Please design the lower end of an actuator leg. It joins a pivot pin to four posts that carry the leg's force past a motor.

Datum is the pin's axis, with the leg running up from it. The pin is Ø18, but only Ø15.8 for the first 2.5 mm under its head, and passes through an eye that is 31.7 mm wide over its bushes, 23 mm in radius, on a Ø30 neck that points down. The pin's head, Ø42, is held by three M3 screws on Ø30. The posts are Ø14 on an 86 mm square; their lower ends are at 40 mm and have M8 threads. The motor's lowest screw heads are at 43 mm. The floor plate is 50 mm below the pin, and the leg leans up to 53° from upright.

The force along the leg is 8.1 kN either way in use, and an estimated 19 kN in a rare overrun. 180 a year, for indoor use.

Pin and posts must stay square to each other, so I mill fork and plate from one block of 7075-T6 and ream both pin holes in line.

The ears leave a 32 mm gap for the 31.7 mm eye and are 13 mm thick each, rounded to 22 mm about the pin. At 19 kN the pin presses on the far ear, inside its chamfer, with 9,500 / (12.5 × 18) = 42 MPa, and on the ear at its head, where the pin's relief leaves 10.5 mm, with 9,500 / (10.5 × 18) = 50 MPa. They widen to 52 mm where they meet the plate.

The plate is 110 mm square and lies from 30 to 42 mm, which clears the eye by 7 mm and the motor's screw heads by 1 mm. It is 12 mm thick: half the load, 9.5 kN, acts 14 mm outside an ear, and over the ear's 52 mm that bends it to about 107 MPa. Each post sits in a 2 mm deep seat that locates it, and an M8 screw comes up from below.

The model, in CadQuery:

```python
"""Foot."""

import math
import cadquery as cq

LEAD_IN = 0.5
CLEAR = {2.5: 2.9, 3: 3.4, 4: 4.5, 5: 5.5, 6: 6.6, 8: 9, 10: 10.5, 16: 18}
PIN_D = 18
PIN_PCD = 30
FORK_W, FORK_GAP, EAR_R = 58, 32, 22
SQUARE = 110
SQUARE_CORNER = 8
POST_PITCH = 86
FOOT_Z, FOOT_T, EAR_ROOT, EAR_KNEE = 30, 12, 52, 20
POST_SEAT = 14.2
POST_SUNK = 2

lean = math.acos(EAR_R / math.hypot(EAR_ROOT / 2, EAR_KNEE)) - math.atan2(EAR_KNEE, EAR_ROOT / 2)
touch = (EAR_R * math.cos(lean), -EAR_R * math.sin(lean))

ears = (
    cq.Workplane("YZ")
    .moveTo(*touch)
    .lineTo(EAR_ROOT / 2, EAR_KNEE)
    .lineTo(EAR_ROOT / 2, FOOT_Z)
    .lineTo(-EAR_ROOT / 2, FOOT_Z)
    .lineTo(-EAR_ROOT / 2, EAR_KNEE)
    .lineTo(-touch[0], touch[1])
    .threePointArc((0, -EAR_R), touch)
    .close()
    .moveTo(0, 0)
    .circle(PIN_D / 2)
    .extrude(FORK_W / 2, both=True)
    .faces("<X or >X")
    .edges(cq.selectors.RadiusNthSelector(0))
    .chamfer(LEAD_IN)
    .cut(cq.Workplane("XY").box(FORK_GAP, SQUARE, 2 * FOOT_Z))
)

pin_holes = (
    cq.Workplane("YZ", origin=(-FORK_GAP / 2, 0, 0))
    .polarArray(PIN_PCD / 2, -90, 360, 3)
    .circle(3 / 2)
    .extrude(-(FORK_W - FORK_GAP) / 2)
)

foot = (
    cq.Workplane("XY", origin=(0, 0, FOOT_Z))
    .rect(SQUARE, SQUARE)
    .extrude(FOOT_T)
    .edges("|Z")
    .fillet(SQUARE_CORNER)
    .faces(">Z")
    .workplane()
    .rect(POST_PITCH, POST_PITCH, forConstruction=True)
    .vertices()
    .cboreHole(CLEAR[8], POST_SEAT, POST_SUNK)
    .union(ears)
    .cut(pin_holes)
)

result = foot
```
